This plate is the chassis of a 460 g classroom robot car. Datum: middle of the axle, nose to -x, mm.

M3-size fixings:
- castor: x -125 and -102, y ±14.5
- controller: (-43.5, -23), (-91.8, -21.8), (-48.6, 29), (-76.6, 29)
- driver: x -30 and 7, y ±18.5
- cell holder: (48.5, ±18)
- sensor posts: (-4, ±11)
- skid: (73, 0)

Motor brackets, 10 x 3 in section, drop through at x -20.5, y ±26.7 and ±48.5. Inward of y ±25.2 their upper nuts stand 0.7 into your underside and need a spanner. Motor leads rise at (-63, ±40), and a plug of 11.8 x 4.7 near (-81, 41). A servo, 23 x 12, is glued on at (-117, 0). A fuse, 15 x 8.5, lies at (46, -52.5).

The tyres' inner faces are at y ±54, for x within ±33. Pupils lift the car by its nose. We need 2,000 a year.

Everything here is a hole or an edge in one plane, so I laser-cut the deck from 3 mm acrylic and need no tool.

The plate is 209 long and 102 wide, which leaves 3 mm to each tyre. Behind the wheels it widens to 122, and that wing carries the fuse.

The weakest section runs through the motor brackets' openings and a spare window between them, where 59 mm of width is left. Lifted by the nose, it sees at most 4.5 N x 107 mm / 88 mm³ = 5.5 MPa, which is low for acrylic.

The inner brackets get slots with 0.4 play. The outer ones get notches open to the edge. Beside each inner slot a bay of 6 x 10, widened to 13 beside the slot, takes the nut and its spanner.

Fixing holes are 3.2. The plug passes a 12.5 x 8.5 window, and the motor leads pass 5.5 holes. Further holes and windows are spare.

CAD program (build123d, mm):

```python
"""Deck. Its underside is z = 0, 11.25 above the middle of the axle."""

from build123d import *

SIDES = (-1, 1)  # left, right
M3_HOLE = 3.2
TYRE_D = 66
BOX_W = 22.5
BOX_T = 18.8
BOX_HOLE_X = -20.5
MOTOR_Y = 28.2  # inner face from the car's middle
AXLE_Z = TYRE_D / 2
SHEET = 3
DECK_UNDER = AXLE_Z + BOX_W / 2
DECK_TOP = DECK_UNDER + SHEET
DECK_W, NOSE_X, NOSE_SAG, NOSE_CORNER = 102, -130, 8, 14
TAIL_X, TAIL_KNEE, WING_X, WING_SPAN = 79, (71, 38), 38, 122
PLATE_W = 10
SLOT_PLAY = 0.4
NUT_BAY, SPANNER_BAY = (6, 10), (13, 4)
PLATE_YS = (MOTOR_Y - SHEET / 2, MOTOR_Y + BOX_T + SHEET / 2)
WIRE_HOLE, WIRE_HOLE_D = (-63, 40), 5.5
NOSE_HOLES = [(-123, 27), (-116, 44), (-113, 21), (-71, 46.5), (-57, 46.5), (-46, 46.5)]
NOSE_WINDOWS, WINDOW = [(x, 41) for x in (-93, -85, -77)], (4.5, 8.5)
SPARE_HOLES = [(-15, 0), (0, 0), (15, 0), (0, 35), (22, 25), (30, 41), (60, 28)]
CABLE_SLOT, CABLE_SLOT_SIZE = (-68, 19), (14, 4.5)
SWITCH_WINDOW, SWITCH_WINDOW_SIZE = (-29, 0), (13.5, 8.5)
TAIL_WINDOWS, TAIL_HOLE, TAIL_HOLE_D = [(45, y) for y in (27, 35, 43)], (49, 0), 20
SKID_AT = (73, 0)
CASTOR_X = -113.5
CASTOR_PITCH = (23, 29)
CASTOR_HOLES = [(CASTOR_X + a * CASTOR_PITCH[0] / 2, b * CASTOR_PITCH[1] / 2) for a in SIDES for b in SIDES]
BOARD_GAP = 3
CONTROLLER_AT = (-41, -37)
CONTROLLER_HOLES = [(13.97, 2.54), (15.24, 50.8), (66.04, 7.62), (66.04, 35.56)]  # the Uno's pattern
DRIVER_X = -11.5
DRIVER_PITCH = 37
DRIVER_HOLES = [(a * DRIVER_PITCH / 2, b * DRIVER_PITCH / 2) for a in SIDES for b in SIDES]
LINE_X, LINE_POST, LINE_POST_PITCH = -4, 25, 22
LINE_HOLES = [(0, side * LINE_POST_PITCH / 2) for side in SIDES]
HOLDER_X = 48.5
HOLDER_HOLES = [(-18, 0), (18, 0)]


def mirrored(points):
    """Places on the right of the car, and their twins on the left."""
    return sorted({(x, side * y) for x, y in points for side in SIDES})


CONTROLLER = Pos(*CONTROLLER_AT, DECK_TOP + BOARD_GAP) * Rot(0, 0, 90)
DRIVER = Pos(DRIVER_X, 0, DECK_TOP + BOARD_GAP)
HOLDER = Pos(HOLDER_X, 0, DECK_TOP) * Rot(0, 0, 90)
LINE = Pos(LINE_X, 0, DECK_UNDER - LINE_POST) * Rot(180, 0, 0)


def spots(place, points):
    return [tuple((place * Pos(*p)).position)[:2] for p in points]


SUPPORTS, HOLDER_SCREWS, LINE_POSTS = spots(CONTROLLER, CONTROLLER_HOLES) + spots(DRIVER, DRIVER_HOLES), spots(HOLDER, HOLDER_HOLES), spots(LINE, LINE_HOLES)

half = DECK_W / 2
with BuildPart() as deck:
    with BuildSketch() as plan:
        with BuildLine():
            ThreePointArc((NOSE_X + NOSE_SAG, half), (NOSE_X, 0), (NOSE_X + NOSE_SAG, -half))
            tail = ThreePointArc((TAIL_KNEE[0], -TAIL_KNEE[1]), (TAIL_X, 0), TAIL_KNEE)
            for side in SIDES:
                Polyline((NOSE_X + NOSE_SAG, side * half), (WING_X, side * half), (WING_X, side * WING_SPAN / 2))
                TangentArc(tail @ (side > 0), (WING_X, side * WING_SPAN / 2), tangent=side * (tail % (side > 0)))
        make_face()
        fillet(plan.vertices().group_by(Axis.X)[0], NOSE_CORNER)
        fillet([v for v in plan.vertices() if abs(v.X - WING_X) < 0.01], SHEET)
        with Locations(*CASTOR_HOLES, *SUPPORTS, *HOLDER_SCREWS, *LINE_POSTS, SKID_AT, *mirrored([*NOSE_HOLES, *SPARE_HOLES])):
            Circle(M3_HOLE / 2, mode=Mode.SUBTRACT)
        with Locations(*mirrored([WIRE_HOLE])):
            Circle(WIRE_HOLE_D / 2, mode=Mode.SUBTRACT)
        with Locations(TAIL_HOLE):
            Circle(TAIL_HOLE_D / 2, mode=Mode.SUBTRACT)
        with Locations(*mirrored(NOSE_WINDOWS)):
            RectangleRounded(*WINDOW, 0.5, mode=Mode.SUBTRACT)
        (first, y), (last, _) = NOSE_WINDOWS[-2:]
        with Locations(((first + last) / 2, y)):  # on the right the last two windows are one, which lets the line sensors' plug through
            RectangleRounded(last - first + WINDOW[0], WINDOW[1], 0.5, mode=Mode.SUBTRACT)
        with Locations(*mirrored(TAIL_WINDOWS)):
            RectangleRounded(*WINDOW[::-1], 0.5, mode=Mode.SUBTRACT)
        with Locations(*mirrored([CABLE_SLOT])):
            SlotOverall(*CABLE_SLOT_SIZE, rotation=90, mode=Mode.SUBTRACT)
        with Locations(SWITCH_WINDOW):
            RectangleRounded(*SWITCH_WINDOW_SIZE, 0.5, mode=Mode.SUBTRACT)
        # A slot for each inner motor plate, with a bay for the upper nut and its spanner, and a notch for each outer one
        with Locations(*mirrored([(BOX_HOLE_X, PLATE_YS[0])])):
            Rectangle(PLATE_W + SLOT_PLAY, SHEET + SLOT_PLAY, mode=Mode.SUBTRACT)
        for length, width in (NUT_BAY, SPANNER_BAY):
            with Locations(*mirrored([(BOX_HOLE_X, MOTOR_Y - SHEET - width / 2)])):
                Rectangle(length, width, mode=Mode.SUBTRACT)
        with Locations(*mirrored([(BOX_HOLE_X, PLATE_YS[1] + SHEET / 2)])):
            Rectangle(PLATE_W + SLOT_PLAY, 2 * SHEET + SLOT_PLAY, mode=Mode.SUBTRACT)
    extrude(amount=SHEET)

result = deck.part
```
